- Leads the push on a scrubber's handle from its steel upright down to the chassis.
- Datum: top of the battery tray, on the centreline, level with two M8 chassis bolts that stand 104 mm to each side.
- The upright's flat web, 204 mm wide, has its front face 230 mm behind the bolts. Its lower end tapers down to 118 mm above the datum. The foot is joined to it.
- Passing through both: four M8 bolts at 16 and 48 mm each side, 177 up, which hold the web to the moulded plastic tank behind it (its size scatters by 1% either way); a cable window from 40 mm right to 66 left, 221 to 256 up; M5 screws for electrics between 269 and 326 up.
- Keep 170 mm clear in the middle for electrics and cables. Batteries end 55 mm ahead of the bolts.
- Load: 300 N forward, 726 mm above the datum; separately, 490 N down the web.
- Damp. 4,000 a year.

The push makes 300 x 0.726 = 218 N m at the tray. Over the 230 mm between web and bolts, that is about 950 N, or 475 N on each side.

The middle must stay free, so the load runs down two side struts. One sheet of 2.28 mm mild steel, laser-cut and bent, forms both struts and the plate between them. They stand 179 mm apart inside. The plate lies against the upright for welding and doubles its web round the cable window.

Each strut stands on edge, where sheet is stiff: about 60 mm deep at the foot and 85 mm where it joins the plate. There 475 N x 0.196 m = 93 N m, over 2.28 x 85² / 6 = 2,745 mm³, gives 34 MPa. Below, each strut turns outward into a flange with a 9 x 11 mm slot for its chassis bolt. The 490 N down the web leaves little margin; to be tested.

The model, in OpenSCAD:

```openscad
/*
Spine foot. Two struts, welded to the spine, that lead the push on the handle down to the subframe's tie bolts.

Drawn in its place in the machine: x points to the left, y astern from the main axle, z up from the floor. The brief's datum lies at (0, 126, 206.52).
*/

$fn = 96;
eps = 1;

BAY_Z = 205;
BAY_REAR_Y = 358;
SIDES = [1, -1];
TIE_BOLTS = [for (s = SIDES) [s * 104, 126]];  // through the tank, from the subframe to the foot of the spine
TANK_SCATTER = 0.01;  // the rear bolts locate the tank; slots at the others take up the scatter of its shrinkage
SPINE_T = 2.28;
SPINE_BOLTS = [for (x = [16, 48], s = SIDES) [s * x, 384]];
FOOT_HALF = 92;
FOOT_Z = [324, 562];
FUSE_BOLTS = [for (s = SIDES) [s * 34, 476]];
RELAYS = [[-48, 505], [48, 505]];
MINUS_Z = 532;
RELAY_SCREWS = [for (p = RELAYS, s = SIDES) [p.x + s * 28, p.y]];
TRAY_T = 1.52;
BATTERY_Z = BAY_Z + TRAY_T;
LEAD_WINDOW = [-40, 66, 428, 462];

t = SPINE_T;
back = BAY_REAR_Y - SPINE_T;
z = BATTERY_Z;
x = TIE_BOLTS[0].x;
y = TIE_BOLTS[0].y;
low = FOOT_Z[0];
top = FOOT_Z[1];

function unit(v) = v / norm(v);
function flat(p) = [p.x, p.y];

// A polygon with rounded corners; a third number at a point is its radius.
function outline(points) = [
    for (k = [0 : len(points) - 1])
        let (
            n = len(points),
            p = flat(points[k]),
            r = len(points[k]) > 2 ? points[k][2] : 0,
            a = unit(flat(points[(k + n - 1) % n]) - p),
            b = unit(flat(points[(k + 1) % n]) - p),
            half = acos(a * b) / 2,
            centre = p + unit(a + b) * r / sin(half),
            start = p + a * r / tan(half) - centre,
            from = atan2(start.y, start.x),
            sweep = sign(cross(b, a)) * (180 - 2 * half),
            steps = ceil($fn * abs(sweep) / 360)
        )
        each r > 0
            ? [for (i = [0 : steps]) centre + r * [cos(from + sweep * i / steps), sin(from + sweep * i / steps)]]
            : [p]
];

// Stands a profile of (x, z) upright, from y0 to y1.
module fore_aft(y0, y1) {
    translate([0, y1, 0])
        rotate([90, 0, 0])
            linear_extrude(y1 - y0)
                children();
}

module slot(length, width) {
    hull()
        for (s = SIDES)
            translate([s * (length - width) / 2, 0])
                circle(d = width);
}

// A slot for an M8 bolt into the tank: it points at the datum, and is the longer the farther it lies from it.
module tank_slot(at, datum) {
    way = at - datum;
    half = 4.5 + round(10 * TANK_SCATTER * norm(way)) / 10;
    translate(at)
        rotate(atan2(way.y, way.x))
            slot(2 * half, 9);
}

// What passes through both the spine and its foot: bolts, and the leads' window.
module web_holes() {
    for (at = concat(FUSE_BOLTS, RELAY_SCREWS, [[0, MINUS_Z]]))
        translate(at)
            circle(d = 5.5);
    for (at = SPINE_BOLTS)
        tank_slot(at, [0, BAY_Z]);
    offset(r = 12)
        offset(delta = -12)
            translate([LEAD_WINDOW[0], LEAD_WINDOW[2]])
                square([LEAD_WINDOW[1] - LEAD_WINDOW[0], LEAD_WINDOW[3] - LEAD_WINDOW[2]]);
}

// The sheets are bent with an inside radius of one thickness.
web = [
    [-FOOT_HALF, 340], [-FOOT_HALF, back, 2 * t], [FOOT_HALF, back, 2 * t], [FOOT_HALF, 340],
    [FOOT_HALF - t, 340], [FOOT_HALF - t, back - t, t], [-FOOT_HALF + t, back - t, t], [-FOOT_HALF + t, 340]
];
leg = [
    [x + 14, z], [FOOT_HALF - t, z, 2 * t], [FOOT_HALF - t, top + eps],
    [FOOT_HALF, top + eps], [FOOT_HALF, z + t, t], [x + 14, z + t]
];
side = [
    [back + 1, low], [back + 1, top], [335, top, 8], [312, 410, 40], [y - 15, 240, 20],
    [y - 15, z - 1], [y + 56, z - 1], [y + 56, 222, 10], [342, low, 6]
];

difference() {
    intersection() {
        union() {
            translate([0, 0, low - eps])
                linear_extrude(top - low + 2 * eps)
                    polygon(outline(web));
            for (m = [0, 1])
                mirror([m, 0, 0])
                    fore_aft(100, 345)
                        polygon(outline(leg));
        }
        rotate([90, 0, 90])
            linear_extrude(260, center = true)
                polygon(outline(side));
    }
    fore_aft(350, 360)
        web_holes();
    for (at = TIE_BOLTS)
        translate([at.x, at.y, z - 1])
            linear_extrude(5)
                rotate(90)
                    slot(11, 9);
}
```
